Design the arm that carries one motor of a 250 g quadcopter; a single design must fit all four corners. From the aircraft's centre the motor's axis is at (66.5, 46.5). Its base takes three M2 screws, on a 9 mm or a 12 mm circle, and a 4 mm clip turns below it. The motor's bell is 18 mm across. The root lies in a 4 mm gap between two plates that end about 53 mm short of the motor, with M2 screws at (21.2, 12.65), (12.75, 12.65) and (17.8, 0), the last shared with the neighbouring arm. A locking piece on the centreline has a head from x = 8.5 to 13.5, 4.4 mm to each side, behind a neck 2 mm to each side, which joins a bar 5 mm to each side of the centre. Thrust is 4.8 N upwards. Three 1.4 mm wires lie on top. 1,200 a year.

I rout the arm from 4 mm phenolic laminate, to fill the gap. It is about 8 mm wide at the plates and 6 mm near the motor, following the bending moment. At the plates' edge the thrust gives 4.8 N x 53 mm / 20 mm³ = 13 MPa. Laminate is light, but in a crash this is the piece that breaks.

One design serves four corners because it can be turned over: both faces have the same 0.5 mm bevel.

The root hooks behind the locking head with 0.1 mm of play, so a pull on the arm doesn't rest on the screws alone. The shared screw sits in a half hole on the edge.

At the motor, three slots 2.2 mm wide cover both circles, and a 5 mm hole clears the clip. Two prongs reach 14.2 mm from the axis, 5.2 mm past the bell, and meet an obstacle before the bell does.

The model, in build123d:

```python
"""Arm. The rear left arm; turned over or about, it serves at all four corners."""

from math import acos, cos, radians, sin, tan
from build123d import *

ARM_T = 4
M2_CLEAR = 2.2
MOTOR_X, MOTOR_Y = 66.5, 46.5
STACK = 25.5
STACK_Y = 25.4
POST_X, POST_Y = 21.2, STACK_Y - STACK / 2
SEAM_X = 17.8
SIDES = (1, -1)
MID_POSTS = [(s * POST_X, e * POST_Y) for s in SIDES for e in SIDES]
INNER_STUDS = [(s * STACK / 2, e * POST_Y) for s in SIDES for e in SIDES]
SEAM_SCREWS = [(s * SEAM_X, 0) for s in SIDES]
WAIST = [(25.2, POST_Y, 4), (19.4, 0, 20), (25.2, -POST_Y, 4)]
ARM_BEVEL = 0.5
ARM_ANGLE, FORK_ANGLE = 36, 45
PRONG_L, PRONG_HALF, PRONG_ROOT = 14.2, 2.6, 3.7
ARM_ROOT = [(24, 20.4, 8), (19.5, 16.4, 6), (10.4, 15.6, 2)]
KEY_NECK, KEY_X, KEY_HALF, KEY_END, BAR_X, BAR_Y, KEY_R = 2, 8.5, 4.4, 13.5, 5, 7, 1.1
KEY_PLAY = 0.1
MOTOR_PCD, MOTOR_PCD_LARGE, CLIP_ROOM_D = 9, 12, 5  # the 9 and 12 mm motor standards
MOTOR_HOLE_ANGLES = (0, 90, 180)


def outline(corners):
    """A face within (x, y, radius) corners."""
    bends = []
    for before, (x, y, radius), after in zip(corners[-1:] + corners[:-1], corners, corners[1:] + corners[:1]):
        tip = Vector(x, y)
        a, b = (Vector(*before[:2]) - tip).normalized(), (Vector(*after[:2]) - tip).normalized()
        half = acos(max(-1, a.dot(b))) / 2
        run = radius / tan(half)
        bends.append((tip + a * run, tip + (a + b).normalized() * (radius / sin(half) - radius), tip + b * run) if radius else (tip, None, tip))
    with BuildSketch() as sketch:
        with BuildLine():
            for (start, middle, end), following in zip(bends, bends[1:] + bends[:1]):
                if middle is not None:
                    ThreePointArc(start, middle, end)
                Line(end, following[0])
        make_face()
    face = sketch.face()
    return face if face.normal_at().Z > 0 else -face


def turned(x, y, angle):
    return x * cos(radians(angle)) - y * sin(radians(angle)), x * sin(radians(angle)) + y * cos(radians(angle))


def on_fork(along, across, radius=0):
    """A corner of the rear left arm, measured from the motor along its two prongs."""
    x, y = turned(along, across, ARM_ANGLE - FORK_ANGLE)
    return MOTOR_X + x, MOTOR_Y + y, radius


p = KEY_PLAY
fork = [on_fork(0.4, -3.8, 16), on_fork(PRONG_L, -PRONG_HALF, 2.5), on_fork(PRONG_L, PRONG_HALF, 2.5), on_fork(PRONG_ROOT - 0.3, PRONG_ROOT - 0.3, 2),
        on_fork(PRONG_HALF, PRONG_L, 2.5), on_fork(-PRONG_HALF, PRONG_L, 2.5), on_fork(-4.2, 3, 1.5), on_fork(-8.6, 2.6, 2.5), on_fork(-8.6, -4.6, 5)]
key = [(BAR_X + p, BAR_Y + 1, 3), (BAR_X + p, KEY_NECK + p, KEY_R), (KEY_X - p, KEY_NECK + p, KEY_R), (KEY_X - p, KEY_HALF + p, KEY_R),
       (KEY_END + p, KEY_HALF + p, KEY_R), (KEY_END + p, p, 0)]
with BuildPart() as arm:
    with BuildSketch():
        add(outline([(WAIST[1][0] + 2.2, p, 0), (21.7, 5, 14), (25, 11.4, 9), *fork, *ARM_ROOT, *key]))
        for angle in MOTOR_HOLE_ANGLES:
            near, far = (Vector(on_fork(*turned(d / 2, 0, angle))[:2]) for d in (MOTOR_PCD, MOTOR_PCD_LARGE))
            SlotCenterPoint((near + far) / 2, far, M2_CLEAR, mode=Mode.SUBTRACT)
    extrude(amount=ARM_T / 2, both=True)
    chamfer([edge for face in arm.faces().filter_by(Axis.Z) for edge in face.outer_wire().edges()], ARM_BEVEL)
    with Locations(MID_POSTS[0], INNER_STUDS[0], SEAM_SCREWS[0]):
        Hole(M2_CLEAR / 2)
    with Locations((MOTOR_X, MOTOR_Y)):
        Hole(CLIP_ROOM_D / 2)

result = arm.part
```
